- Job: give a carbon prosthetic foot the outside of a size 27 foot, so that it fills an ordinary shoe and the carbon does not wear through it.
- Datum: ankle axis, x forward, z up, fixed to the foot, with the sole level under the ball. In the shoe, on flat ground, it tips 4° toes down.
- Toe leaf: about 60 mm wide at the ball, where its lowest point is x = 109, z = -72. Its 3 mm thick tip ends at x = 168, z = -65 to -62.
- Heel leaf: 38 mm wide, rounded tip at x = -75, z = -59 to -55.
- A 0.6 mm fibre sock covers both leaves.
- The ankle mechanism stands in the top and turns by 24°. A spring bow reaches x = 78 at z = -45 to -11. The cover must not hinder either.
- Shoe room: x = -88 to 187, insole at z = -76 under the ball, rising to -67 under the heel, 92 mm wide at the ball.
- Load: a wearer of 130 kg, walking; rain and street dirt.
- Pulled on and off by hand for service.
- 300 a year.

The cover has to stretch over the leaves and then stay put while they bend, so it is a rubber skin and not a rigid shell. EPDM stands up to rain and weather. I mould it in a tool that splits along the foot, round a last from which the cover is stripped.

The wall is 2.5 mm, and the outside is 269 mm long and 86 mm wide, which fits the shoe. Inside, a pocket at the toe and another at the heel wrap the leaf tips, so the cover cannot creep along the foot. A raised bed under the ball fills the space round the toe leaf's lowest point and gives it a seat.

The top is cut away from the heel to about x = 82, so the ankle turns freely. A bead 4 mm wide and 1 mm high runs round this opening, because the rim is what gets pulled when the cover goes on.

The model, in CadQuery:

```python
"""Foot cover."""

import math
import cadquery as cq


def sin(degrees):
    return math.sin(math.radians(degrees))


def cos(degrees):
    return math.cos(math.radians(degrees))


def tan(degrees):
    return math.tan(math.radians(degrees))


PLATE_SLOPE = 17
PLATE_Z = -35
LEAF_THICK, HEEL_THICK = 6, 4.5
LEAF_UNDER = PLATE_Z - LEAF_THICK
TOE_SIDE = [(-43, PLATE_Z), (-43, LEAF_UNDER), (118, LEAF_UNDER, 100), (182, -12), (180.6, -9.3), (123, PLATE_Z, 130)]
TOE_PLAN = [(-42, -20, 6), (20, -21), (110, -31, 100), (165, -23, 25), (179, -8, 10), (179, 8, 10), (165, 23, 25), (110, 31, 100), (20, 21), (-42, 20, 6)]
HEEL_SIDE = [(98, LEAF_UNDER), (6, LEAF_UNDER, 80), (-37, -73, 40), (-58, -75), (-57.7, -78.5), (-35.5, -77, 44), (7.5, LEAF_UNDER - HEEL_THICK, 76), (98, LEAF_UNDER - HEEL_THICK)]
HEEL_PLAN = [(-55, -19, 17), (20, -22), (96, -27, 4), (96, 27, 4), (20, 22), (-55, 19, 17)]
COVER_WALL = 2.5
RIM_BEAD_W, RIM_BEAD_H = 4, 1
COVER_ROWS = [(-85, -52, -32, 6, 2.5, 2.5, -44), (-81, -60, -16, 18, 3, 2.5, -44), (-71, -65, -2, 27, 3.6, 2.8, -44), (-54, -66, 8, 32, 4.5, 3, -44),
              (-20, -63, 14, 34, 4.5, 3.4, -44), (15, -65, 14, 36, 4.5, 3.4, -46), (50, -72, 2, 39, 5, 2.8, -52), (80, -75, -19, 42, 5, 2.3, -58),
              (115, -75, -42, 43, 6, 2.4, -61), (150, -72, -48, 37, 6, 2.6, -61), (172, -68, -51, 25, 5, 2.6, -60), (181, -65, -53, 14, 3, 2.5, -59),
              (184, -62, -56, 6, 2.5, 2.5, -59)]
HEEL_CATCH, HEEL_CATCH_HALF = [(-90, -70), (-56, -70), (-56, -58.5), (-65, -57.5), (-65, -50.5, 1.5), (-90, -46)], 22
TOE_CATCH = [(159, -80), (190, -80), (190, -40), (172, -40), (166, -57, 3), (159, -58, 1)]
BALL_BED = [(98, -76), (124, -76), (124, -69.5), (98, -69.5)]
COVER_OPENING = [(-95, -6), (-45, -11, 40), (-20, -21, 40), (20, -24, 60), (68, -38, 14), (86, -17), (86, 30), (-95, 30)]


def spans(corners):
    """The lines (start, end) and arcs (start, end, middle) round a list of corners."""
    stops = []
    for before, corner, after in zip(corners[-1:] + corners, corners, corners[1:] + corners[:1]):
        at = cq.Vector(*corner[:2])
        if len(corner) < 3:
            stops.append((at, at))
            continue
        back, on = (cq.Vector(*before[:2]) - at).normalized(), (cq.Vector(*after[:2]) - at).normalized()
        half, inward = math.degrees(back.getAngle(on)) / 2, (back + on).normalized()
        reach, centre = corner[2] / tan(half), at + inward * (corner[2] / sin(half))
        stops.append((at + back * reach, at + on * reach, centre - inward * corner[2]))
    out = []
    for stop, following in zip(stops, stops[1:] + stops[:1]):
        if len(stop) > 2:
            out.append(stop)
        if (following[0] - stop[1]).Length > 1e-6:
            out.append((stop[1], following[0]))
    return out


def outline(workplane, corners):
    """Draws a closed outline with rounded corners on a workplane."""
    path = spans(corners)
    drawn = workplane.moveTo(path[0][0].x, path[0][0].y)
    for s in path:
        drawn = drawn.lineTo(s[1].x, s[1].y) if len(s) == 2 else drawn.threePointArc(s[2], s[1])
    return drawn.close()


def extrude_y(corners, half, grow=0):
    """Extrudes a side view (x, z), grown outwards by grow, from y = -half to y = half."""
    side = outline(cq.Workplane("XZ", origin=(0, half, 0)), corners)
    if grow:
        side = side.offset2D(grow)
    return side.extrude(2 * half)


def extrude_z(corners, z0, z1):
    """Extrudes a plan (x, y) from z0 up to z1."""
    return outline(cq.Workplane("XY", origin=(0, 0, z0)), corners).extrude(z1 - z0)


def even(rows, count):
    """Rows at even steps, on curves that pass through the given ones without overshoot."""
    steps = [math.hypot(b[0] - a[0], max(abs(v - u) for u, v in zip(a[1:4], b[1:4]))) for a, b in zip(rows, rows[1:])]
    rates = [[(v - u) / h for u, v in zip(a, b)] for a, b, h in zip(rows, rows[1:], steps)]
    slopes = [rates[0], *([2 * p * q / (p + q) if p * q > 0 else 0 for p, q in zip(a, b)] for a, b in zip(rates, rates[1:])), rates[-1]]
    out = []
    for i in range(count):
        s, k = i * sum(steps) / (count - 1), 0
        while k < len(steps) - 1 and s > steps[k]:
            s, k = s - steps[k], k + 1
        t, h = s / steps[k], steps[k]
        out.append([(1 + 2 * t) * (1 - t) ** 2 * a + t * (1 - t) ** 2 * h * p + t * t * (3 - 2 * t) * b + t * t * (t - 1) * h * q
                    for a, b, p, q in zip(rows[k], rows[k + 1], slopes[k], slopes[k + 1])])
    return out


def section(row):
    """A superellipse at height row[0]."""
    z, near, far, half, n_near, n_far, widest = row
    points = []
    for angle in range(0, 360, 15):
        n, reach = (n_far, far - widest) if cos(angle) > 0 else (n_near, widest - near)
        r = (abs(cos(angle)) ** n + abs(sin(angle)) ** n) ** (-1 / n)
        points.append(cq.Vector(widest + reach * r * cos(angle), half * r * sin(angle), z))
    curve = cq.Edge.makeSpline(points[12:] + points[:12], periodic=True, parameters=list(range(25)))
    return cq.Wire.assembleEdges([curve])


def inset(rows, wall):
    """The rows of the face that lies one wall inside a skin."""
    out = []
    for k, row in enumerate(rows):
        a, b = rows[max(k - 1, 0)], rows[min(k + 1, len(rows) - 1)]
        near, far, half = (wall * min(math.hypot(1, (b[i] - a[i]) / (b[0] - a[0])), 2) for i in (1, 2, 3))
        out.append((row[0], row[1] + near, row[2] - far, row[3] - half, *row[4:]))
    return out


def lying(rows):
    """A smooth solid along x through rows, with its near edge below."""
    skin = cq.Solid.makeLoft([section(row) for row in even(rows, 36)])
    plane = cq.Plane(origin=(0, 0, 0), xDir=(0, 0, 1), normal=(1, 0, 0))
    return cq.Workplane(obj=skin.moved(cq.Location(plane)))


def make_toe_leaf():
    return extrude_y(TOE_SIDE, 35).intersect(extrude_z(TOE_PLAN, -50, 0))


def make_heel_leaf():
    return extrude_y(HEEL_SIDE, 35).intersect(extrude_z(HEEL_PLAN, -90, -30))


def cover_inside():
    rows = [(-82.5, -50, -34, 5, 2.5, 2.5, -44), *inset(COVER_ROWS, COVER_WALL)[1:-2], (179.5, -62.5, -55.5, 12, 3, 2.5, -59), (181.5, -60.5, -57.5, 5, 2.5, 2.5, -59)]
    return lying(rows)


def cover_last():
    """The room inside the foot cover, less the bed under the ball and the pockets that hold the tips of both leaves."""
    catches = (
        extrude_y(HEEL_CATCH, HEEL_CATCH_HALF)
        .union(extrude_y(TOE_CATCH, 40))
        .union(extrude_y(BALL_BED, 18))
    )
    for leaf in (make_toe_leaf(), make_heel_leaf()):
        catches = catches.cut(leaf.rotate((0, 0, 0), (0, 1, 0), PLATE_SLOPE))
    return cover_inside().cut(catches)


def cover_outside():
    """The foot cover as a solid lump, with the bead round its opening."""
    return (
        lying(inset(COVER_ROWS, -RIM_BEAD_H))
        .intersect(extrude_y(COVER_OPENING, 60, grow=RIM_BEAD_W))
        .cut(extrude_y(COVER_OPENING, 60))
        .union(lying(COVER_ROWS))
    )


result = cover_outside().cut(extrude_y(COVER_OPENING, 60)).cut(cover_last())
```
